Ballast on the floor of a floating spherical hull keeps it upright and cancels a computer's weight on the far side. Three plates are stacked; this is the lowest. Heights are from the flat floor, radii from the hull's axis.

- It rests on three studs of 7.1 mm, 10 mm high, at radius 40: one in the direction of the ballast, the others 55° to each side. M5 screws pass down into them.
- The bowl inside is a sphere of radius 220.5, centred at height 215.5.
- A sonar's stem, 40 mm across, rises to 12.5 in the middle. Its nut, 50 across flats, ends at 6.
- The half away from the ballast stays free for a leak probe.
- Thickness: 6 mm at most, to leave spring room under the battery.
- At least 0.24 kg, centred at least 35 mm off the axis.
- Damp at worst. Five a year.

Weight in a shallow space calls for dense metal. Lead would be denser, but 316 plate reaches the mass, needs no coating in bilge damp and matches the studs.

The shape is a 150° sector of a ring, 5 mm thick. At the plate's underside the bowl is 79.9 mm in radius, so the outer edge at 78 has almost 2 mm beside it. But the wall slopes, and square to it the gap is only 220.5 - √(78² + 205.5²) = 0.7 mm. A spun bowl can be out by as much, so the plate is first tried on its studs, and its lower edge filed back wherever it touches. The inner edge at 30 passes the stem with 10 mm to spare. Area is 0.417 x π x (78² - 30²), about 6,700 mm² after holes and corners, which gives 0.27 kg. Its centre lies about 42 mm off the axis.

A full ring would weigh more but balance itself out and cover the leak probe. Three 5.5 mm holes take the M5 screws. The plate is laser-cut and deburred, with 3 mm corners.

CAD program (OpenSCAD, mm):

```openscad
// Trim weight. z = 0 is its underside, 10 mm above the floor; the hull's axis is at x = y = 0, and x points in the direction of the ballast.

$fn = 192;

eps = 0.01;

function polar(radius, degrees) = [radius * cos(degrees), radius * sin(degrees)];

CLEAR_5 = 5.5;
TRIM_INSIDE_R = 30;
TRIM_RS = [78, 90, 100];
TRIM_ARC = 150;
TRIM_T = 5;
TRIM_SCREWS = [for (a = [-55, 0, 55]) polar(40, a)];

module through_holes(points, d) {
    for (p = points)
        translate([p.x, p.y, -eps])
            cylinder(d = d, h = TRIM_T + 2 * eps);
}

module trim_outline(outside) {
    offset(r = 3) offset(delta = -3)
        intersection() {
            difference() {
                circle(outside);
                circle(TRIM_INSIDE_R);
            }
            polygon([[0, 0], for (a = [-TRIM_ARC / 2, 0, TRIM_ARC / 2]) polar(2 * outside, a)]);
        }
}

outside = TRIM_RS[0];

difference() {
    linear_extrude(TRIM_T) trim_outline(outside);
    through_holes(TRIM_SCREWS, CLEAR_5);
}
```
